Please draw the nut that holds the propeller on a rear-engined model aeroplane. It is the last thing on the shaft, so it also ends the hub in the airstream.

Take the outer face of the plain washer under it as zero. The washer is 12 mm across, and the propeller's hub behind it 18 mm. An M6 × 1 left-hand stud stands 7.4 mm out of the washer. The nut must clamp before the stud reaches the end of its hole. Nothing limits the length.

Customers change propellers in the field and tighten the nut with 1 N m, which puts 830 N on the thread. They carry no special spanner. The shaft turns at up to 12,600 rpm, so balance matters. Rain and wet grass are normal. We make 3,000 aircraft a year, with one nut each.

Balance at 12,600 rpm and a smooth tail end both suggest a turned body. It is 6061-T6, anodised black against the wet.

The seat is 14 mm across and covers the washer. After a 3 mm straight rim, an ogive runs to a 3 mm tip at 20 mm, without a kink where it starts.

The left-hand M6 thread is 9 mm deep and its drilled hole 10.6 mm, so the 7.4 mm stud cannot bottom. Over that engagement 830 N shears the thread with only about 12 MPa.

For tightening there is a 2.5 mm cross hole: a 2 mm hex key goes through it as a lever, and the outline stays round, without spanner flats. It lies 14 mm from the seat, just clear of the thread hole's tip. The drill would wander on the curved side, so each end of the hole has a flat 4 mm spot face. The two are opposite and alike, which keeps the nut in balance.

CAD program (OpenSCAD, mm):

```openscad
// Spinner nut.

$fn = 96;

STUD_D = 6;
SPINNER_D = 14;
SPINNER_L = 20;
SPINNER_THREAD = 9;
TOMMY_D = 2.5;

SPINNER_RIM = 3;
SPINNER_TIP = 1.5;
TOMMY_Z = 14;
SPINNER_DRILL = 10.6;
TOMMY_SPOT = [4, 3.8];  // diameter, distance from the axis: the drill starts square, and the one opposite keeps the balance
SPINNER_ARC = (pow(SPINNER_L - SPINNER_RIM, 2) + pow(SPINNER_D / 2 - SPINNER_TIP, 2)) / (SPINNER_D - 2 * SPINNER_TIP);  // the ogive leaves the rim without a kink

r = SPINNER_D / 2;
core = (STUD_D - 1) / 2;

module profile() {
    steps = 32;
    sweep = asin((SPINNER_L - SPINNER_RIM) / SPINNER_ARC);
    ogive = [for (i = [0 : steps - 1]) let (a = sweep * i / steps)
        [r - SPINNER_ARC + SPINNER_ARC * cos(a), SPINNER_RIM + SPINNER_ARC * sin(a)]];

    polygon(concat(
        [[SPINNER_TIP, SPINNER_L], [0, SPINNER_L], [0, SPINNER_DRILL + core * tan(31)], [core, SPINNER_DRILL], [core, SPINNER_THREAD],
         [STUD_D / 2, SPINNER_THREAD], [STUD_D / 2, 0], [r, 0]],
        ogive));
}

difference() {
    rotate_extrude() profile();

    translate([0, 0, TOMMY_Z]) {
        for (side = [1, -1])
            rotate([0, side * 90, 0])
                translate([0, 0, TOMMY_SPOT[1]])
                    cylinder(d = TOMMY_SPOT[0], h = r - TOMMY_SPOT[1]);
        rotate([0, 90, 0])
            cylinder(d = TOMMY_D, h = SPINNER_D, center = true);
    }
}
```
